- Carries the battery of a mobile robot. One technician draws it out to the rear while the robot stands, one hand pulling and the other underneath.
- Battery: 181 long, 167 wide, 77 high, 3.4 kg. Its middle is the datum, x to the rear.
- It slides on a flat steel plate, between two uprights whose inner faces are 180 mm apart, from x = 80 to 120.
- Two fixed studs at x = -127, y = ±30 hold the front end down: neck 10 mm, head 20 mm with a coned underside 2.6 mm above the plate.
- Two straps over the battery bolt down with M5 at x = ±102.5, y = ±60. A bar behind the straps stops the load moving back.
- Room to the rear: 240 mm from the datum.
- Dry, indoors. 100 a year.

With 100 a year and a load of 33 N, one laser-cut and bent sheet does the job. I use 2.28 mm 5052-H32, which bends well and fits under the studs' heads.

Two rims 18 mm high stiffen the floor and guide the battery with 0.5 mm on each side. Over the rims the tray is 172.6 mm wide, so it passes the uprights with 3.7 mm a side.

The studs can't be seen from behind. The nose therefore has two 10.5 mm slots that flare to 22.5 mm at the mouth and catch a neck that is up to 6 mm off to either side; the coned heads then draw the nose down. The uprights alone don't keep the tray straight enough for that, as 1.6° of skew already moves the nose 6 mm. If the tray stops 23 mm short, the technician swings the handle sideways until the slots find the necks.

At the rear the sheet turns up 64 mm into a handle, 130 mm wide, with a 90 × 28 mm slot for the fingers. Four 5 mm holes take clinch studs for the straps, so nobody has to hold a bolt from below.

The model, in CadQuery:

```python
"""Battery tray. A drawer with two rims and a handle. It runs on the chassis, between the uprights; flared slots in its nose find the studs.
Here x = 0 lies 5 mm in front of the battery's middle, so each x is 5 more than from the brief's datum; z = 0 is the tray's underside."""

import cadquery as cq


def grid(a, b, at=(0, 0)):
    """The four corners of a rectangular hole pattern."""
    return [(at[0] + i * a / 2, at[1] + j * b / 2) for i in (-1, 1) for j in (-1, 1)]


T15, T23 = 1.52, 2.28  # sheet gauges
BEND_R = 2.5
STUD_D = 5
BATTERY_X, BATTERY = 5, (181, 167, 77)
STRAP_Y = 60
STRAP_FOOT = 20
DRAWER_NOSE, DRAWER_END, DRAWER_RIM, DRAWER_RIMS = -140, 200, 18, (-105, 150)  # the tray is a drawer: its ends, and the height and ends of its rims
HANDLE_W, HANDLE_H, HAND_SLOT = 130, 64, (90, 28)
DRAWER_STUDS = [(-122, -30), (-122, 30)]
STUD_NECK = 10

STRAP_HALF = BATTERY[0] / 2 + 0.5 + T15
STRAP_STUDS = grid(2 * STRAP_HALF + STRAP_FOOT, 2 * STRAP_Y, (BATTERY_X, 0))

half, slot = BATTERY[1] / 2 + 0.5 + T23, STUD_NECK + 0.5
front, back = DRAWER_RIMS

# floor, with the flared slots in its nose
edge = [(DRAWER_NOSE, HANDLE_W / 2 - 10), (front, half - 8), (back, half - 8), (DRAWER_END - 20, HANDLE_W / 2)]
floor = cq.Workplane("XY").polyline([(x, -y) for x, y in edge] + edge[::-1]).close().extrude(T23)
for x, y in DRAWER_STUDS:
    neck = cq.Workplane("XY").center(x + STUD_NECK / 2 - 20, y).slot2D(40, slot).extrude(T23)
    flare = (
        cq.Workplane("XY")
        .polyline([
            (DRAWER_NOSE, y - slot / 2 - 6),
            (DRAWER_NOSE + 10, y - slot / 2),
            (DRAWER_NOSE + 10, y + slot / 2),
            (DRAWER_NOSE, y + slot / 2 + 6),
        ])
        .close()
        .extrude(T23)
    )
    floor = floor.cut(neck).cut(flare)

# rims, bent up from the floor
rims = (
    cq.Workplane("YZ", origin=(front, 0, 0))
    .polyline([
        (-half, DRAWER_RIM), (-half, 0), (half, 0), (half, DRAWER_RIM),
        (half - T23, DRAWER_RIM), (half - T23, T23), (-half + T23, T23), (-half + T23, DRAWER_RIM),
    ])
    .close()
    .extrude(back - front)
)
rims = rims.edges("|X").edges(">>Z[1]").fillet(BEND_R)
rims = rims.edges("|X").edges("<Z").fillet(BEND_R + T23)

# handle, bent up at the end
handle = (
    cq.Workplane("XZ")
    .polyline([
        (DRAWER_END - 30, 0), (DRAWER_END, 0), (DRAWER_END, HANDLE_H),
        (DRAWER_END - T23, HANDLE_H), (DRAWER_END - T23, T23), (DRAWER_END - 30, T23),
    ])
    .close()
    .extrude(HANDLE_W / 2, both=True)
)
handle = handle.edges("|Y").edges(">>X[1]").edges("<Z").fillet(BEND_R)
handle = handle.edges("|Y").edges(">X").edges("<Z").fillet(BEND_R + T23)
handle = handle.edges("|X").edges(">Z").fillet(12)
hand_slot = (
    cq.Workplane("YZ", origin=(DRAWER_END, 0, 0))
    .center(0, HANDLE_H - 14 - HAND_SLOT[1] / 2)
    .slot2D(*HAND_SLOT)
    .extrude(-T23)
)
handle = handle.cut(hand_slot)

stud_holes = cq.Workplane("XY").pushPoints(STRAP_STUDS).circle(STUD_D / 2).extrude(T23)

result = floor.union(rims).union(handle).cut(stud_holes)
```
